We need the large gear of a two-gear sliding cluster, in the gearbox that turns a grinder's work table.

Measure from the free end of the cluster's hub. The hub is 55.08 mm in diameter up to 22, where the cluster's other gear begins. Its bore is 35, with a keyway reaching 20.8 from the axis.

In the low range your gear covers 0 to 20 and meshes with a 19-tooth pinion of module 3, 20 degrees, 20 wide, on a shaft 150 mm away. That pinion brings 50.5 N m, and twice as much when the motor starts. In the high range the cluster has moved 44 mm along; a gear 126 mm across on the same shaft then meshes with the other gear, its near side level with 22. Yours must not touch it.

The case leaves a radius of 130 mm. Gears are shifted at standstill, in oil. Yearly need: 40.

With 150 mm between the shafts and 19 teeth on the pinion, this gear gets 2 x 150 / 3 - 19 = 81 teeth and is 249 mm across. That stays 5.5 mm inside the radius that the case leaves.

It has to turn the hub with 50.5 x 81/19 = 215 N m, or 430 at starting. A key is ruled out: the hub has only 6.7 mm of steel left over its own keyway. So the bore is a plain 55 mm, ground for a shrink fit of 0.08 mm. I estimate that this holds about 1 kN m, still to be tested.

The teeth are 20 mm wide, and a collar of 70 mm diameter adds 2 mm toward the other gear. In the high range this gear would otherwise run flush against the 126 mm one, whose teeth reach well inside its own. The collar keeps them 2 mm apart.

Shifting knocks the tooth ends together, so the gear is hobbed from 16MnCr5 and case-hardened, with tips chamfered 1 mm.

CAD program (build123d, mm):

```python
"""Low wheel."""

from math import acos, atan2, cos, degrees, hypot, pi, radians, sin, tan
from build123d import *

GEAR_MODULE, GEAR_FACE, GEAR_STEP, BACKLASH = 3, 20, 22, 0.08  # backlash in modules
LOW = (19, 81, 30)
ADD = Mode.ADD
CUT = Mode.SUBTRACT
UP = (0, 0, 1)
RIGHT = (1, 0, 0)
FORE = (0, -1, 0)
AFT = (0, 1, 0)


def front(x, y, z):
    """A frame on a face that looks to the front: z out of the face, y up. Likewise right."""
    return Location(Plane((x, y, z), RIGHT, FORE))


def right(x, y, z):
    return Location(Plane((x, y, z), AFT, RIGHT))


def lift(z):
    return Pos(0, 0, z)


def spin(angle):
    return Location((0, 0, 0), UP, angle)


def polar(r, angle):
    return r * cos(radians(angle)), r * sin(radians(angle))


def across(size):
    return -size / 2, size / 2


FLOOR = Location()
KEYS = {20: (6, 6, 3.5), 24: (8, 7, 4), 25: (8, 7, 4), 28: (8, 7, 4), 30: (8, 7, 4), 35: (10, 8, 5), 40: (12, 8, 5), 50: (14, 9, 5.5), 60: (18, 11, 7), 90: (25, 14, 9), 110: (28, 16, 10)}  # DIN 6885


def rounded_path(points, radii, closed):
    """Lines through the points, with an arc of the given radius at each corner."""
    stations = []
    for k, (p, r) in enumerate(zip(points, radii)):
        if not r:
            stations.append([p])
            continue
        a, b = (points[k - 1] - p).normalized(), (points[(k + 1) % len(points)] - p).normalized()
        half = acos(a.dot(b)) / 2
        stations.append([p + a * (r / tan(half)), p + (a + b).normalized() * (r / sin(half) - r), p + b * (r / tan(half))])
    edges = []
    for k, here in enumerate(stations):
        after = stations[(k + 1) % len(stations)][0]
        if len(here) == 3:
            edges.append(Edge.make_three_point_arc(*here))
        if (closed or k < len(stations) - 1) and (after - here[-1]).length > 1e-6:
            edges.append(Edge.make_line(here[-1], after))
    return Wire(edges)


def outline(corners):
    """A face from corners (u, v) or (u, v, radius)."""
    return Face(rounded_path([Vector(*c[:2]) for c in corners], [c[2] if len(c) > 2 else 0 for c in corners], True))


def oblong(us, vs, r=0):
    return [(us[0], vs[0], r), (us[1], vs[0], r), (us[1], vs[1], r), (us[0], vs[1], r)]


def prism(axis, section, span, mode=ADD, at=FLOOR):
    """Extrudes a section along x (drawn in y, z), y (drawn in x, z) or z (drawn in x, y)."""
    face = outline(section) if isinstance(section, list) else section
    frame = at * {"x": right(span[0], 0, 0), "y": front(0, span[1], 0), "z": lift(span[0])}[axis]
    extrude(face.moved(frame), span[1] - span[0], dir=Plane(frame).z_dir, mode=mode)


def block(xs, ys, zs, mode=ADD, r=0, at=FLOOR):
    prism("z", oblong(sorted(xs), sorted(ys), r), zs, mode, at)


def disc(d, zs, mode=ADD, at=FLOOR):
    """A cylinder along z of the frame, or of each frame in a list."""
    add([Solid.make_cylinder(d / 2, zs[1] - zs[0], Plane(frame * lift(zs[0]))) for frame in (at if isinstance(at, list) else [at])], mode=mode)


def turned(profile, mode=ADD, at=FLOOR, arc=360):
    """Revolves a section (r, z) about z; a part of a turn lies evenly about x."""
    revolve(outline(profile).moved(at * spin(-(arc % 360) / 2) * front(0, 0, 0)), Axis(at.position, Plane(at).z_dir), arc, mode=mode)


def chamfered(profile, c):
    """An anticlockwise section (r, z) with a chamfer on each outer corner that has room for it."""
    points, corners = [Vector(p) for p in profile], []
    for before, p, after in zip(points[-1:] + points, points, points[1:] + points[:1]):
        a, b = before - p, after - p
        outer = p.X > 0 and a.cross(b).Z < 0 and min(a.length, b.length) > 2 * c
        corners += [p + v.normalized() * c for v in (a, b)] if outer else [p]
    return [(p.X, p.Y) for p in corners]


def stepped(start, steps, bore=0, mode=ADD, at=FLOOR, edge=0):
    """A turned body from z = start through steps (diameter, z at its end), with chamfers of edge."""
    profile, z = [(bore / 2, start)], start
    for d, end in steps:
        profile += [(d / 2, z), (d / 2, end)]
        z = end
    profile.append((bore / 2, z))
    turned(chamfered(profile, edge) if edge else profile, mode, at)


def keyed_bore(d, zs, play=0):
    width, height, depth = KEYS[d]
    disc(d, zs, CUT)
    block((0, d / 2 - depth + height + 0.3), across(width + play), zs, CUT)


def gear_outline(module, teeth, phase=0, backlash=BACKLASH, addendum=1):
    """Involute teeth of 20 degrees with the root fillets that a hob leaves, one of them centred at the angle phase; backlash in modules."""
    pitch, slope, step, nose = module * teeth / 2, tan(radians(20)), 360 / teeth, 0.2 * module
    base, root, tip = pitch * cos(radians(20)), pitch - 1.25 * module, pitch + addendum * module
    corner = module * (pi / 2 + backlash) / 2 - (pitch - root) * slope - nose * tan(radians(35))

    def flank(r):
        roll = acos(min(base / r, 1))
        return r, degrees((pi / 2 - backlash) / teeth + slope - radians(20) - tan(roll) + roll)

    def fillet_at(lean):
        rolled, (down, aside) = (pitch - root - nose) * tan(radians(lean)), polar(nose, lean)
        return hypot(root + nose - down, rolled + aside), step / 2 - degrees(atan2(rolled + aside, root + nose - down) + (corner - rolled) / pitch)

    foot, land, gap, leans = fillet_at(70)[0], flank(tip)[1], fillet_at(0)[1], (0, 35, 55, 64) if teeth < 25 else (0, 48)
    points = [*map(fillet_at, leans), *(flank(foot + (tip - foot) * k / len(leans)) for k in range(len(leans) + 1))]
    curves = [points[k:k + 3] for k in range(0, len(points) - 1, 2)]
    tooth = [*([(r, side * a) for r, a in curve] for curve in curves for side in (-1, 1)), [(tip, a) for a in (-land, 0, land)], [(root, a) for a in (gap, step / 2, step - gap)]]
    return Face(Wire([Edge.make_three_point_arc(*(polar(r, phase + step * k + a) for r, a in arc)) for k in range(teeth) for arc in tooth]))


def cut_teeth(module, teeth, span, phase=0):
    """Cuts the gaps into a turned blank."""
    prism("z", Face(Wire.make_circle(module * (teeth / 2 + 2)), [gear_outline(module, teeth, phase, addendum=1.1).outer_wire()]), span, CUT)


teeth = LOW[1]
driver = False
bore = 55
before = ()
after = [(70, GEAR_STEP)]
slides = False

start = before[-1][1] if before else 0
with BuildPart() as p:
    stepped(0, [*before, (GEAR_MODULE * (teeth + 2), start + GEAR_FACE), *after], bore, edge=1)
    cut_teeth(GEAR_MODULE, teeth, (start, start + GEAR_FACE), 90 if driver else 180 / teeth - 90)
    if slides or not after:
        keyed_bore(bore, (0, 100), 0.06 * slides)

result = p.part
```
